This small line links a pump's suction pipe to the expansion vessel beside it, carrying 25% glycol at up to 10 bar, tested at 15. Flow is next to nothing.

From the cabinet's centre at floor level (x right, y rear, z up), the lower connector's tube seat is at (0, -83, 459) and the vessel's at (265, -270, 737). Both connectors point straight up. They are compression fittings for 16 mm tube and swallow 18 mm of it, so the tube must enter straight. Another pipe passes overhead with its underside at z = 852. Both fittings are fixed before the line goes on, and it has to come off again to change the vessel. Make 200 a year.

Both ends face up, so the line is an inverted U. I run its top straight across on the diagonal, 324 mm long, instead of square to the cabinet. Both bends then lie in one plane, and there are two of them, not three.

The top run's axis is at z = 815, which leaves 29 mm under the pipe above. It also gives the short leg 46 mm of straight tube below its bend: 18 mm goes into the connector and 28 mm stays free for the nut.

The tube is 316 stainless, 16 × 1.5 mm. At 10 bar the hoop stress is only 1 × 13 / (2 × 1.5) = 4.3 MPa; the wall is there for the fitting's ring to bite and for bending. Both bends have a 32 mm radius, two diameters, on one mandrel tool. No welding is needed, and the line comes off by undoing two nuts.

The part in FreeCAD (millimetres):

```python
"""Expansion pipe."""

import math

import FreeCAD as App
import Part
from FreeCAD import Vector

BOTTOM = 140
RAIL_H = 100
BED = BOTTOM + RAIL_H
MAIN = (101.6, 2, 119, 110, 28)
GAP = 2
PIPE_D = MAIN[0]
FERRULE_L = MAIN[4]
SENSOR_L = 140
BOSS_H = 26
BOSS_INSET = 35
LOW_Z = 370
PORT_Y = -218
DECK_X = 265
DECK_T = 5
VESSEL_Y = -270
VESSEL_H = 480
LINE_D, LINE_WALL, LINE_R, SOCKET_Z = 16, 1.5, 32, 12
TAP_Y = [PORT_Y + GAP + FERRULE_L + d for d in (BOSS_INSET, SENSOR_L - BOSS_INSET)]
TAP_Z = LOW_Z + PIPE_D / 2 + BOSS_H + SOCKET_Z
EXPANSION_PATH = [(0, TAP_Y[1], TAP_Z), (0, TAP_Y[1], 815), (DECK_X, VESSEL_Y, 815), (DECK_X, VESSEL_Y, BED + DECK_T + VESSEL_H + SOCKET_Z)]
path = EXPANSION_PATH
d = LINE_D
wall = LINE_WALL
radius = LINE_R

# The whole line lies in one upright plane through the tap and the vessel
dx = path[2][0] - path[1][0]
dy = path[2][1] - path[1][1]
span = math.hypot(dx, dy)
top = path[1][2] - path[0][2]
end = path[3][2] - path[0][2]
start = Vector(*path[0])


def at(u, v):
    """Point u along the plane and v up from the start of the line."""
    return start + Vector(dx / span * u, dy / span * u, v)


bend = radius * math.sqrt(0.5)
line = Part.Wire([
    Part.LineSegment(at(0, 0), at(0, top - radius)).toShape(),
    Part.Arc(
        at(0, top - radius),
        at(radius - bend, top - radius + bend),
        at(radius, top),
    ).toShape(),
    Part.LineSegment(at(radius, top), at(span - radius, top)).toShape(),
    Part.Arc(
        at(span - radius, top),
        at(span - radius + bend, top - radius + bend),
        at(span, top - radius),
    ).toShape(),
    Part.LineSegment(at(span, top - radius), at(span, end)).toShape(),
])

outer = line.makePipeShell([Part.Wire(Part.makeCircle(d / 2, start))], True, False)
bore = line.makePipeShell([Part.Wire(Part.makeCircle(d / 2 - wall, start))], True, False)

result = outer.cut(bore)
Part.show(result)
```
